A waste pot hangs in a 150 mm hole through a 2 mm counter, and needs a ledge under it that keeps the pot's lip below the counter's face. The pot is 141 mm across at the mouth, with a lip 149 mm across and 1.2 mm thick, and weighs up to 2 kg when full. From the hole's centre, one upright panel stands 77 mm to the rear and a rib 78.2 mm to one side, both reaching up to the counter; only one ledge is made, and the pot is lifted out daily.

Glued under the counter, a flat ring lets the lip sink into the hole: 1.2 mm of lip in 2 mm of counter leaves it 0.8 mm below the face. The ring is laser-cut from 2 mm card.

The bore is 142 mm, 1 mm more than the pot's mouth, so the pot lifts out freely and its lip still rests on 3.5 mm all round.

The outside is 174 mm across, which gives a glue land up to 12 mm wide beyond the hole. The pot's 20 N pulls on roughly 5,000 mm² of glue, about 0.004 MPa.

A full circle would run into the panel and the rib. Two flats, 76.8 and 78.15 mm from the centre, let the ring lie against both. Only the rib is on the counter during gluing, so its flat places the ring one way; the other way the bore is centred in the hole, with 4 mm of ledge showing on each side. The panel comes later, and has 0.2 mm of play to its flat.

CAD program (OpenSCAD, mm):

```openscad
// Liner ring.

$fn = 360;

STOUT = 2;
BOARD = 1.5;
GLUE = 0.1;
PLAY = 0.2;
WASTE_HOLE_AT = [-93, 326];
SIDE_RIB = [247, BOARD, 30];
LINER_RING_D = 174;
LINER_SEAT_D = 142;
BULKHEAD_X = -170;

module liner_ring() {
    corner = [BULKHEAD_X + PLAY, SIDE_RIB[0] + BOARD / 2 + GLUE] - WASTE_HOLE_AT;

    linear_extrude(STOUT)
        difference() {
            intersection() {
                circle(d = LINER_RING_D);
                translate(corner) square(LINER_RING_D);
            }
            circle(d = LINER_SEAT_D);
        }
}

liner_ring();
```
